Each arm of our drone is a carbon tube, 25 mm outside and 23 mm inside. Its open outer end needs closing, and a navigation lamp has to be mounted there.

Take the tube's axis and its end face as datum. The lamp is a block 20 mm high, 11 mm wide and 5 mm deep, glued by its back. Its lower edge is level with the axis and it stands upward. Its own 1.5 mm lead enters the back 1.8 mm above the axis. Two 2.5 mm leads and one of 1.5 mm must leave the tube below the lamp and turn down to a controller under the arm. A motor plate ends flush with the tube, its underside 18 mm above the axis.

The lamp weighs 2 g; vibration and weather are the real loads. 240 a year.

It carries almost nothing but has an awkward shape, and 240 a year don't pay for a mould. Sintered PA12 suits it.

A plug 10 mm long and 22.6 mm across is glued into the 23 mm bore, with a tapered lead-in. It is hollow, with a 1.6 mm wall, so the leads pass straight through. A 2 mm flange of the tube's own diameter sets the depth.

From the flange a tab 14 mm wide rises to 17.5 mm above the axis, which backs most of the lamp and stays 0.5 mm below the level of the motor plate. One opening, 12 x 12 mm with 3 mm corners, serves all the leads. It reaches from 8.5 mm below the axis to 3.5 mm above it. The lower part lets the three leads out, and the upper part lies behind the lamp, where its own lead goes in.

Left open, it would let rain into the tube. Below the lamp the opening measures about 98 mm², of which the three leads fill only 12 mm², and it is 0.5 mm wider than the lamp on each side. So once the leads are through and the lamp is glued on, the opening is filled round them with non-sag, neutral-cure silicone, to the full 2 mm depth of the flange. Silicone of this kind gives off no acid that would attack the copper in the leads. To change a lead, it is cut out and the opening filled afresh.

The model, in CadQuery:

```python
"""Lamp cap. It plugs the tube, carries the lamp and lets the leads out below it.

The tube's axis is z, which points out of the tube from its end face at z = 0; y is up.
"""

import cadquery as cq

TUBE_D = 25
TUBE_WALL = 1
GAP = 36
CAP_T = 2
CAP_PLUG = 10

bore = TUBE_D / 2 - TUBE_WALL - 0.2

cap = (
    cq.Workplane("XZ")
    .polyline([(0, -CAP_PLUG), (bore - 0.6, -CAP_PLUG), (bore, 1 - CAP_PLUG), (bore, 0), (TUBE_D / 2, 0), (TUBE_D / 2, CAP_T), (0, CAP_T)])
    .close()
    .revolve(360, (0, 0), (0, 1))
)
cap = cap.union(cq.Workplane("XY").box(14, GAP / 2 - 0.5, CAP_T, centered=(True, False, False)))
cap = cap.cut(cq.Workplane("XY").circle(bore - 1.6).extrude(-CAP_PLUG))

# the leads' opening, filled with silicone once the lamp is on
opening = (
    cq.Workplane("XY")
    .center(0, -2.5)
    .rect(12, 12)
    .extrude(CAP_T)
    .edges("|Z")
    .fillet(3)
)
cap = cap.cut(opening)

result = cap
```
